- A sliding yoke that closes the right-hand switch of a changeover pair when the handle turns right.
- Datum: handle axis, x right, y up, handle at 0.
- Selector on that axis: 5 mm crank pins at x ±12, turning 90° either way. Turning right, the right pin must draw the yoke 12 mm inward; turning left, it must swing free. A sector of 8.4 mm radius, 68° wide and pointing down at 0, then bars the yoke. The journal is 5.6 mm.
- The opposite yoke ends at x = -6.1 and also moves 12 mm inward. Both must never be in together.
- Pinion at x = 26.2: 13 teeth, module 1, shift 0.3. It must turn clockwise as the yoke goes in.
- Channel: 36.3 mm high, 5.2 mm deep, outer stop at x = 41.7.
- If a welded contact holds the yoke in, the handle must not reach 0; about 600 N acts.
- Indoors, greased. 30,000 a year.

Everything this yoke does can be cut into one flat outline, 5 mm thick, so it is pressed and sintered in steel. The pores hold oil for the sliding faces.

The inner end stands at x = 6.1. That leaves 12.2 mm to the opposite yoke, and one stroke uses 12, so the second cannot follow.

A 5.2 mm upright slot at x = 12 takes the crank pin. Above y = -4.5 it opens inward into a pocket, where the pin swings free on a left turn. The slot's outer wall is hollowed to 3.05 mm radius at mid-height, because the journal stands there when the yoke is in. The inner end is hollowed to 8.6 mm radius so the selector's sector can turn in front of it and bar it.

A small nib on the slot's outer wall lets the pin by at 18° only when the yoke is home. Held in by a welded contact, the yoke keeps the nib in the pin's path, which needs a test at 600 N.

The outer end forks round the pinion. Its six teeth lie below, which gives the clockwise turn.

The model, in OpenSCAD:

```openscad
// Right rack.

$fn = 96;

PLAY = 0.2;
FIT = 0.1;
WIDTH = 52.4;
SIDE = WIDTH / 2;
MODULE = 1;
TEETH = 13;
SHIFT = 0.3;
FLANK = 20;
BACKLASH = 0.2;
GEAR_T = 5;
CRANK_R = 12;
CRANK_D = 5;
BAR_R = 8.4;
RACK_H = 36;
RACK_END = 41.5;
RACK_TEETH = 6;
NIB_AT = 18;
NIB_R = 0.3;
PIVOT_D = 5.5;
eps = 0.01;

root_y = MODULE * (TEETH / 2 + SHIFT + 1.25);
face = CRANK_R / 2 + FIT;
wall = CRANK_R + CRANK_D / 2 + FIT;
nib = polar(CRANK_R + CRANK_D / 2, -NIB_AT);
nib_depth = 2;  // reaches into the wall behind the nib

function polar(r, angle) = [r * cos(angle), r * sin(angle)];

module sector(r, start, arc, steps = 24) {
    polygon(concat([[0, 0]], [for (i = [0:steps]) polar(r, start + arc * i / steps)]));
}

module rounded_rectangle(w, h, r) {
    offset(r) square([w - 2 * r, h - 2 * r], center = true);
}

module slot(length, d) {
    hull()
        for (x = [-length / 2, length / 2])
            translate([x, 0]) circle(d = d);
}

module tooth() {
    height = 2.25 * MODULE;
    root = (MODULE * (PI / 2 + 2.5 * tan(FLANK)) - BACKLASH) / 2;
    tip = root - height * tan(FLANK);
    polygon([[-root, -eps], [root, -eps], [root, 0], [tip, height], [-tip, height], [-root, 0]]);
}

module yoke() {
    difference() {
        translate([(face + RACK_END) / 2, 0])
            rounded_rectangle(RACK_END - face, RACK_H, 0.8);
        translate([RACK_END, 0]) {
            slot(2 * (RACK_END - SIDE), 2 * root_y);
            square([2 * (RACK_END - SIDE + PI * MODULE), 2 * root_y], center = true);
        }
        // the idle crank pin swings here
        translate([0, (wall + nib[1]) / 2])
            rounded_rectangle(2 * wall, wall - nib[1], CRANK_D / 2);
        translate([CRANK_R, 0]) {
            rotate(90) slot(2 * CRANK_R, CRANK_D + PLAY);
            circle(PIVOT_D / 2 + PLAY + FIT);
        }
        translate(nib) sector(CRANK_D + PLAY, 135, 90);
        circle(BAR_R + PLAY);
    }

    // the pin sends the rack home over a nib, which stops the handle if a contact is welded
    translate(nib)
        offset(NIB_R) offset(delta = -NIB_R)
            polygon([[0, 0], [nib_depth, -nib_depth], [nib_depth, nib_depth / tan(NIB_AT)]]);

    // teeth below the right pinion: both switches close clockwise
    for (k = [0:RACK_TEETH - 1])
        translate([SIDE + PI * MODULE * (k - 1) - PI * MODULE / 4, -root_y])
            tooth();
}

linear_extrude(GEAR_T) yoke();
```
